A flat radio antenna has to lie level on the rounded edge of a drone's plastic body, where there is no flat place for it.

Datum: the centre of the antenna's underside, z up.
- Antenna: self-adhesive disc, 46 mm across, 14 g, with a thin cable from its centre.
- Body: a flat deck at z = -5, rounded by 6 mm into a flank that falls outward at 45 degrees. The flank is hollow in plan: its vertical axis lies 311 mm outboard and 85 mm toward the tail, and its radius there is 310 mm at z = -21. Toward the nose the deck doesn't stay flat: from 198 mm off the drone's vertical axis, which lies 175 mm inboard and 85 mm toward the tail, it rises at 25 degrees, with a 12 mm radius at the foot of the rise. The surface itself is supplied.
- A 5 mm cable hole goes straight down through the body under the datum.
- The body is 2 mm ASA and isn't to be drilled again.
- Rain, sun and rinsing.
- Quantity: 100 a year.

The antenna weighs 14 g, so the joint's shape matters and strength hardly does. The top is a disc 38 mm across and 2 mm thick. It is smaller than the 46 mm antenna, which therefore covers it and sheds water past its edge.

Below the disc the body narrows as a cone. The underside is cut to the body's own surface, over the deck's edge and down the hollow flank, with 0.3 mm left for glue, measured straight up; square to the flank that is 0.2 mm. It can only sit one way, and so levels the antenna by itself. A 5 mm hole down the middle meets the hole in the body.

That underside is curved in two directions, but all of it faces down, so a mould could part round the disc's rim. It is the quantity that decides. Printing it in PA12 powder costs no more than a flat one, and a hundred a year would never pay for a mould.

CAD program (CadQuery, mm):

```python
"""Pedestal. Z is from 18 mm below the brief's datum; -X is outboard and +Y is toward the nose."""

import math
import cadquery as cq

SHELL_WALL, SHELL_EDGE = 2, 6
GLUE_GAP = 0.3
CREASE_Z, DECK_Z = 404, 420
WAIST, WAIST_RADIUS, WAIST_ANGLE = 176, 310, 35
UPPER_DRAFT = 45
TOOL_R = 372
TOOL_DEPTH = 14
RIDGE_FOOT_R, RIDGE_R, RIDGE_Z, RIDGE_SLOPE = 198, 226, 433, 10
ANTENNA_AT, PEDESTAL_Z, PEDESTAL_D, PEDESTAL_FOOT, PEDESTAL_H, ANTENNA_HOLE = (-175, 85), 425, 38, 14, 18, 5


def sin(degrees):
    return math.sin(math.radians(degrees))


def cos(degrees):
    return math.cos(math.radians(degrees))


def tan(degrees):
    return math.tan(math.radians(degrees))


def waist(z, inset, run=300):
    """The hollow in the outboard (-X) side of the drone's body, at height z."""
    centre, radius = -WAIST - WAIST_RADIUS, WAIST_RADIUS + inset
    x, y = centre + radius * cos(WAIST_ANGLE), radius * sin(WAIST_ANGLE)
    far = (x - run * sin(WAIST_ANGLE), y + run * cos(WAIST_ANGLE))
    return (
        cq.Workplane("XY", origin=(0, 0, z))
        .moveTo(x, -y)
        .threePointArc((centre + radius, 0), (x, y))
        .lineTo(*far)
        .lineTo(far[0], -far[1])
        .close()
        .val()
    )


def ridge_z(r):
    return RIDGE_Z - (r - RIDGE_R) * tan(RIDGE_SLOPE)


def shell_body():
    """The upper half of the drone's body, run on past the crease, with the hollow beside the antenna. Z is from the crease."""
    base, height = -(TOOL_DEPTH + SHELL_WALL), 50
    foot = (RIDGE_FOOT_R, DECK_Z - CREASE_Z)
    ridge = (RIDGE_R, RIDGE_Z - CREASE_Z)
    profile = (
        cq.Sketch()
        .polygon([
            (0, base),
            (TOOL_R, base),
            (TOOL_R, ridge_z(TOOL_R) - CREASE_Z),
            ridge,
            foot,
            (0, DECK_Z - CREASE_Z),
            (0, base),
        ])
        .vertices(cq.selectors.NearestToPointSelector((*foot, 0)))
        .fillet(12)
        .reset()
        .vertices(cq.selectors.NearestToPointSelector((*ridge, 0)))
        .fillet(14)
        .reset()
    )
    hollow = cq.Solid.makeLoft([waist(h, h * tan(UPPER_DRAFT)) for h in (-20, height)], True)
    body = cq.Workplane("XZ").placeSketch(profile).revolve(360, (0, 0, 0), (0, 1, 0)).cut(hollow)
    # the rim of the hollow: the only edges wholly above the crease and wholly outboard
    return (
        body.edges()
        .filter(lambda e: e.BoundingBox().zmin > 0 and e.BoundingBox().xmax < 0)
        .fillet(SHELL_EDGE)
    )


pedestal = (
    cq.Workplane("XZ")
    .polyline([
        (ANTENNA_HOLE / 2, 0),
        (PEDESTAL_FOOT / 2, 0),
        (PEDESTAL_D / 2, PEDESTAL_H - 2),
        (PEDESTAL_D / 2, PEDESTAL_H),
        (ANTENNA_HOLE / 2, PEDESTAL_H),
    ])
    .close()
    .revolve(360, (0, 0, 0), (0, 1, 0))
    .cut(
        shell_body().translate(
            (-ANTENNA_AT[0], -ANTENNA_AT[1], CREASE_Z - PEDESTAL_Z + PEDESTAL_H + GLUE_GAP)
        )
    )
)

result = pedestal
```
